The sloping front of an instrument cover has to be held down to a flat steel floor at two places. Design the piece that bridges the gap; 2,000 are needed a year.

The datum is the point where the screw's axis crosses the top of the floor. A 4.2 × 13 mm tapping screw comes up through the floor, which is 1.9 mm thick. On that axis, 29.5 mm up, is the floor of a shallow seat in the underside of the cover. It rises toward the rear at 25 degrees, is 0.6 mm deep, and measures 16.2 mm across by 18.1 mm along the slope, with 2 mm corners. The cover is ABS V0.

If the 4.6 kg unit is picked up by the cover's front edge, these two pieces may carry all of its 45 N, so 23 N each, straight along the screw. Mains parts are close by: use nothing that keeps burning.

A 23 N pull and a sloped seat need only a short post with one angled end. It is sawn from square ABS V0 bar, 16 × 16 mm with 2 mm corners, and the saw cuts the top at 25 degrees, so the whole end face lies flat in the seat. ABS can be cemented to the ABS cover, and V0 meets the demand on flame.

The post is 29.5 mm high on its axis, about 25.7 mm at the front and 33.2 mm at the rear. The sloped end gives about 280 mm² of cemented face, so the pull is 23 / 280 = 0.08 MPa.

The pilot hole is 3.3 mm, about 0.8 of the screw's diameter, and 15 mm deep. The screw enters about 11 mm, point included, which leaves some 4 mm for chips. The point is about 3.5 mm long and holds little, so 7.5 mm of full thread counts. Around it the pull is 23 / (π × 4.2 × 7.5) = 0.23 MPa.

CAD program (FreeCAD, mm):

```python
"""Front block."""

from math import cos, radians, tan

import FreeCAD as App
import Part
from FreeCAD import Vector

SHEET = 1.9
FOOT_H = 7
FLOOR = FOOT_H + SHEET
WALL = 3
SLOPE = 25
PANEL = Vector(-199, 0, 62)
BLOCK, BLOCK_R, PILOT, PILOT_DEPTH = 16, 2, 3.3, 15
SEAT = 0.6
FRONT_BLOCKS = [(-244, y) for y in (-72, 72)]


def slope_z(x, above):
    """Height over the table of the plane that lies so far above the outer face of the cover's slope; x runs from the unit's rear wall, negative to the front."""
    return PANEL.z + (x - PANEL.x) * tan(radians(SLOPE)) + above / cos(radians(SLOPE))


FRONT_BLOCK_L = slope_z(FRONT_BLOCKS[0][0], SEAT - WALL) - FLOOR

block = Part.makeBox(BLOCK, BLOCK, 2 * FRONT_BLOCK_L, Vector(-BLOCK / 2, -BLOCK / 2, 0))
uprights = [e for e in block.Edges if e.BoundBox.ZLength > FRONT_BLOCK_L]
block = block.makeFillet(BLOCK_R, uprights)

rise = BLOCK * tan(radians(SLOPE))
above_slope = Part.Face(Part.makePolygon([
    Vector(-BLOCK, -BLOCK, FRONT_BLOCK_L - rise),
    Vector(BLOCK, -BLOCK, FRONT_BLOCK_L + rise),
    Vector(BLOCK, -BLOCK, 3 * FRONT_BLOCK_L),
    Vector(-BLOCK, -BLOCK, 3 * FRONT_BLOCK_L),
    Vector(-BLOCK, -BLOCK, FRONT_BLOCK_L - rise),
])).extrude(Vector(0, 2 * BLOCK, 0))
block = block.cut(above_slope)
block = block.cut(Part.makeCylinder(PILOT / 2, PILOT_DEPTH))

result = block
Part.show(result)
```
